Behind the rear frame of a spraying drone, antenna leads hang in the open. A lower cover has to enclose them. An upper cover is already there.

Datum: the centre of the frame's rear rim; heights count from the frame's mid-height.

- The frame is a box, 353 mm wide and 121 mm high at the rim.
- The upper cover's lower edge lies 14.4 mm up. It is 400 mm wide and reaches 93 mm behind the rim, with its rear corners cut by 28 mm at 45 degrees. The two covers should meet flush.
- Fixing: only two M4 threads are free, in the frame's underside, 80 mm to each side and 12 mm ahead of the rim. Screws come from below.
- A sealed lid stands 20 mm behind the rim, its edge 0.5 mm proud of the frame all round, and leads loop out to 60 mm.
- Electronics behind the lid are sealed already. Water that gets in must run out.
- Sun, rain, daily hosing, 0 to 40 °C.
- Quantity: 30,000 a year.

This is a visible outdoor cover with little load, so I mould it in ASA, which keeps its colour and toughness in the sun. The wall is 2.4 mm, and 1.9 mm round the screw heads.

The shell is a pan about 90 mm deep. Its upper edge repeats the outline of the cover above, and its sides lean in 3 degrees so that it leaves the mould. Lower down they slope in further, with the edges blended by 8 mm.

The front is cut out round the frame, with 1.3 mm below the frame's underside at the rim. The lid's edge stands 0.5 mm lower than the frame, which leaves 0.8 mm there. A cut 0.5 mm shallower would clear the frame too, but leave only 0.3 mm under the lid, and the tolerances of the mouldings and the play of the lid's screws can use that up. Under the frame a chin reaches forward to the two threads. There the screw heads sit in wells, whose 2.4 mm floors rest on the frame.

Eleven slots, 3 by 22 mm, in the floor drain the pan and let air in. Room behind the rim is some 90 mm, against the 60 mm that the leads take. With two screws at the front edge only, the rear hangs free and may need a vibration check.

The part in CadQuery (millimetres):

```python
"""Tail belly. Its origin lies in the seam with the upper cover, 1 mm behind the frame's rim and 14.4 mm above its mid-height; y points to the rear, z up."""

import math
import cadquery as cq


def sin(degrees):
    return math.sin(math.radians(degrees))


def cos(degrees):
    return math.cos(math.radians(degrees))


def tan(degrees):
    return math.tan(math.radians(degrees))


COVE = 1.2  # radius in the inside corners of mouldings, half their usual wall
FRAME_HALF = 172
FRAME_HIGH = 58
FRAME_DRAFT = 1.5
FRAME_RIB_X = 80
BEAM_SPAN = 515
BEAM_SLOPE = 9
FRONT_Z = 554
REAR_Y, REAR_Z = 260, FRONT_Z + BEAM_SPAN * tan(BEAM_SLOPE)
SHELL_WALL, SHELL_R = 2.4, 8
TAIL_AT = (0, 365, 650)
TAIL_PLAN = [((200, 0, 0), 0), ((0, 92, 0), 90), ((200, 64, 0), 45), ((0, 0, 0), -90)]
TAIL_BELLY = [*((p, a, -3) for p, a in TAIL_PLAN), ((0, 0, -90), 90, -90), ((198, 0, -45), 0, -30), ((0, 91, -30), 90, -35), ((0, 0, 30), 90, 90)]
TAIL_CHIN = [((100, 0, -76), 0, -20), ((0, -26, -76), -90, -10), ((0, 30, -76), 90, -10), ((0, 0, -87), 90, -90), ((0, 0, -60), 90, 90)]
CHIN_SCREW = 92


def faceted(facets, r=SHELL_R, wall=0):
    """A convex body of flat facets blended by r; with a wall, the room inside it."""
    core = cq.Workplane().box(2000, 2000, 2000)
    for (x, y, z), azimuth, elevation in facets:
        for side in (1,) if abs(azimuth) == 90 else (1, -1):
            normal = cq.Vector(side * cos(elevation) * cos(azimuth), cos(elevation) * sin(azimuth), sin(elevation))
            plane = cq.Plane(cq.Vector(side * x, y, z) - normal * r, normal=normal)
            core = core.cut(cq.Workplane(plane).box(4000, 4000, 4000, centered=(True, True, False)))
    blended = core.solids().val().shell([], r - wall)
    outside = max(blended.Shells(), key=lambda s: s.Area())
    return cq.Workplane(obj=cq.Solid.makeSolid(outside))


def seam(whole, *bodies):
    """The edges of the whole along which the surfaces of its bodies meet."""
    surfaces = [body.shells().val() for body in bodies]

    def shared(edge):
        middle = cq.Vertex.makeVertex(*edge.positionAt(0.5).toTuple())
        return all(middle.distance(surface) < 1e-3 for surface in surfaces)

    return whole.edges().filter(shared)


def skin(wall=0):
    """The belly and its chin, each with its blend, as one, with a rounded root."""
    belly = faceted(TAIL_BELLY, SHELL_R, wall)
    chin = faceted(TAIL_CHIN, 6, wall)
    return seam(belly.union(chin), belly, chin).fillet(COVE + wall)


def chin_screw(x):
    """A place on the outside of the frame's lower wall; z points out of the frame."""
    origin = (
        x,
        REAR_Y + CHIN_SCREW - TAIL_AT[1],
        REAR_Z - FRAME_HIGH - CHIN_SCREW * tan(FRAME_DRAFT) - TAIL_AT[2],
    )
    return cq.Location(cq.Plane(origin, (-1, 0, 0), (0, -sin(FRAME_DRAFT), -cos(FRAME_DRAFT))))


def post(d, start, stop, draft, on):
    """A round boss or hole of diameter d at start; it narrows by draft toward stop."""
    high = stop - start
    cone = cq.Solid.makeCone(d / 2, d / 2 - high * tan(draft), high, cq.Vector(0, 0, start), cq.Vector(0, 0, 1))
    return cq.Workplane(obj=cone.moved(on))


wells = [chin_screw(x) for x in (-FRAME_RIB_X, FRAME_RIB_X)]

# The room inside the shell, less the wells of its screws
room = skin(SHELL_WALL)
for well in wells:
    boss = post(12.6, 0, 40, -3, well)
    room = seam(room.cut(boss), room, boss).fillet(COVE)

part = skin().cut(room)
part = part.cut(cq.Workplane().box(1000, 1000, 100, centered=(True, True, False)))

# What the shell leaves open toward its frame
high = REAR_Z - FRAME_HIGH - 4 - TAIL_AT[2]  # clears the lid's edge, which stands lower than the frame
notch = (
    cq.Workplane("XZ", origin=(0, 9, 0))
    .polyline([(FRAME_HALF + 8, 1), (FRAME_HALF + 6.5, high), (-FRAME_HALF - 6.5, high), (-FRAME_HALF - 8, 1)])
    .close()
    .extrude(130 + 9)
)
part = part.cut(notch)

for well in wells:
    part = (
        part.union(post(12.6, 0, 8, -3, well))
        .cut(post(9, SHELL_WALL, 50, -3, well))
        .cut(post(4.5, 0, SHELL_WALL, -3, well))
    )

# vents and drain
vents = (
    cq.Workplane("XY", origin=(0, 0, -91))
    .pushPoints([(9 * k, 28) for k in range(-5, 6)])
    .placeSketch(cq.Sketch().rect(3, 22).vertices().fillet(1.4))
    .extrude(5, taper=-2)
)
result = part.cut(vents)
```
